A small air piston sits on each end of a valve's spool and pushes it across. The valve makers need 140,000 a year.

- Chamber: 18 mm bore in aluminium, 9.5 mm deep from its floor to the end casing. The piston moves 5 mm in it and ends its stroke by striking the floor.
- In the floor is the spool's bore, whose mouth is 11.6 mm across.
- A vent through the chamber's wall, within 0.9 mm of the floor, lets the room on the spool's side breathe. The bore is straight up to 8 mm from the floor and flares beyond that. The piston's seal must stay between the two.
- Spool end: a knurled spigot 4 mm across and 2.7 long, standing on a flat shoulder. The piston is pressed on and must sit against that shoulder.
- Air acts on the side away from the spool, at 2 to 7 bar, 9 at proof. The greatest force is 254 mm² x 0.9 MPa = 229 N.
- At 2 bar the air gives 51 N, and the spool's friction takes about 17 by estimate, so the piston must slide easily.
- Greased once for life; 5 to 50 °C.

Acetal slides well on aluminium and moulds to size, and 140,000 a year pays for the tool.

The chamber leaves 9.5 - 5 = 4.5 mm for the piston. I make it 4 mm thick, so it stops on the floor and stays 0.5 mm clear of the casing. At 17.75 mm across it has 0.125 mm of play a side.

A groove 2 mm wide takes a bought O-ring of 15 x 1.5 mm. It lies 1 to 3 mm from the inner face, so over the 5 mm stroke the seal keeps between 1 and 8 mm from the floor, clear of the vent and the flare. Its root is 15.4 mm across, which squeezes the cord by 0.2 mm, enough to seal with little drag.

The blind hole is 3.9 mm across for the 4 mm knurl. It is 3 mm deep, so the spigot never bottoms before the faces meet. A ring 2 mm deep is cored out of the outer face between hub and rim. Without it, thick plastic behind the groove would sink as it cools.

The inner face is flat. It lands on about 140 mm² of floor, so 229 N presses with 1.6 MPa.

The part in CadQuery (millimetres):

```python
"""Piston."""

import cadquery as cq

SPIGOT_D = 4
SPIGOT_L = 2.7
GROOVE_W = 2
PISTON_SQUEEZE = 0.2
PISTON_D = 18
PISTON_L = 4


def turned(profile):
    """A profile of (diameter, height) revolved about an axis."""
    return (
        cq.Workplane("XZ")
        .polyline([(d / 2, h) for d, h in profile])
        .close()
        .revolve(360, (0, 0, 0), (0, 1, 0))
    )


def groove(at, outer, root, width):
    """Profile points of a seal groove, in rising order."""
    return [(outer, at - width / 2), (root, at - width / 2), (root, at + width / 2), (outer, at + width / 2)]


outer, hole = PISTON_D - 0.25, SPIGOT_D - 0.1

result = turned([(0, SPIGOT_L + 0.3), (hole, SPIGOT_L + 0.3), (hole, 0), (outer, 0),
                 *groove(PISTON_L / 2, outer, PISTON_D - 2 * (1.5 - PISTON_SQUEEZE), GROOVE_W), (outer, PISTON_L),
                 (12.4, PISTON_L), (12.2, 2), (7.2, 2), (7, PISTON_L), (0, PISTON_L)])
```
